Please design the block that splits the nitrogen supply in a wafer developer. One feed at 0.5 MPa comes in from the right. Three lines leave upward: one to a flowmeter (up to 50 l/min) and two through check valves to pressure vessels. A pressure switch screws in from the left and must see the feed pressure.

All five connections have G1/8 male threads 5 mm long. The tube fittings' hexagons are 13 mm across flats; the switch's is 16 mm, and its body is 19 mm in diameter. Tubes are pushed in by hand, and fittings are turned with a spanner.

The block is held on the upright front face of a steel beam, 50 mm high and 6 mm thick, and should not stand above or below that face. In front of it 40 mm is free. The gas is dry and clean, and the check valves keep developer vapour out. We build 30 a year.

With dry nitrogen inside, aluminium is safe, so I mill the block from 6061 and anodise it. It measures 80 × 34 × 20 mm and fits the beam's face.

A 7 mm gallery runs straight through from end to end. Its right end is the inlet and its left end takes the pressure switch, so both ends are used and no plug is needed. Three 5 mm holes drop into it from ports on top.

These ports are 20 mm apart. A 13 mm hexagon is 15 mm over its corners, which leaves 5 mm between neighbours. That is too little for a spanner's jaw, which is about 7 mm wide, and on the beam the switch's hexagon has only 2 mm behind it. So all five are screwed in before the block is mounted: on top the middle one first, then the outer two with the spanner held from the block's ends. To change one later, take the block off the beam. The thickness of 20 mm leaves about 5 mm of metal either side of each G1/8 thread.

Two 4.5 mm holes pass through the block for M4 screws into the beam. They lie 10 mm below the gallery's axis, with about 3 mm of metal to the end threads.

The model, in CadQuery:

```python
"""Gas distributor, drawn lying on its back.

The face against the beam lies on z = 0, with the origin in its middle. As mounted, x points right,
y up and z to the front; UP and BACK below are directions in the drawing, so the ports toward BACK are those on top.
"""

import cadquery as cq

SIDES = (-1, 1)
CLEAR = {4: 4.5}  # clearance holes
G18 = 9.728  # pipe thread G1/8
PITCH = {G18: 0.907}
GALLERY_D = 5
DISTRIBUTOR = (80, 34, 20)
DISTRIBUTOR_SCREWS = [(-30, -10), (30, -10)]
BRANCHES = {"meter": -20, "developer": 0, "rinse": 20}
PORT_DEEP = 7
UP = (0, 0, 1)
BACK = (0, 1, 0)


def tapped(place, m, depth):
    """Blind thread, drilled three pitches deeper, that ends in the drill's point."""
    core = m - PITCH[m]
    drilled = depth + 3 * PITCH[m]
    tool = (
        cq.Workplane("XZ")
        .polyline([
            (0, 0),
            (m / 2, 0),
            (m / 2, -depth),
            (core / 2, -depth),
            (core / 2, -drilled),
            (0, -drilled - 0.3 * core),
        ])
        .close()
        .revolve(360, (0, 0), (0, 1))
    )
    return cq.Workplane(obj=tool.val().moved(place.location))


length, w, t = DISTRIBUTOR

DISTRIBUTOR_PORTS = {
    **{name: cq.Plane((s * length / 2, 0, t / 2), UP, (s, 0, 0)) for name, s in zip(("switch", "inlet"), SIDES)},
    **{name: cq.Plane((x, w / 2, t / 2), UP, BACK) for name, x in BRANCHES.items()},
}

block = (
    cq.Workplane("XY")
    .box(length, w, t, centered=(True, True, False))
    .faces(">Z")
    .workplane(origin=(0, 0, t))
    .pushPoints(DISTRIBUTOR_SCREWS)
    .hole(CLEAR[4])
)

for place in DISTRIBUTOR_PORTS.values():
    block = block.cut(tapped(place, G18, PORT_DEEP))

gallery = cq.Workplane(DISTRIBUTOR_PORTS["inlet"]).circle((GALLERY_D + 2) / 2).extrude(-length)
block = block.cut(gallery)

for name in BRANCHES:
    branch = cq.Workplane(DISTRIBUTOR_PORTS[name]).circle(GALLERY_D / 2).extrude(-w / 2)
    block = block.cut(branch)

result = block
```
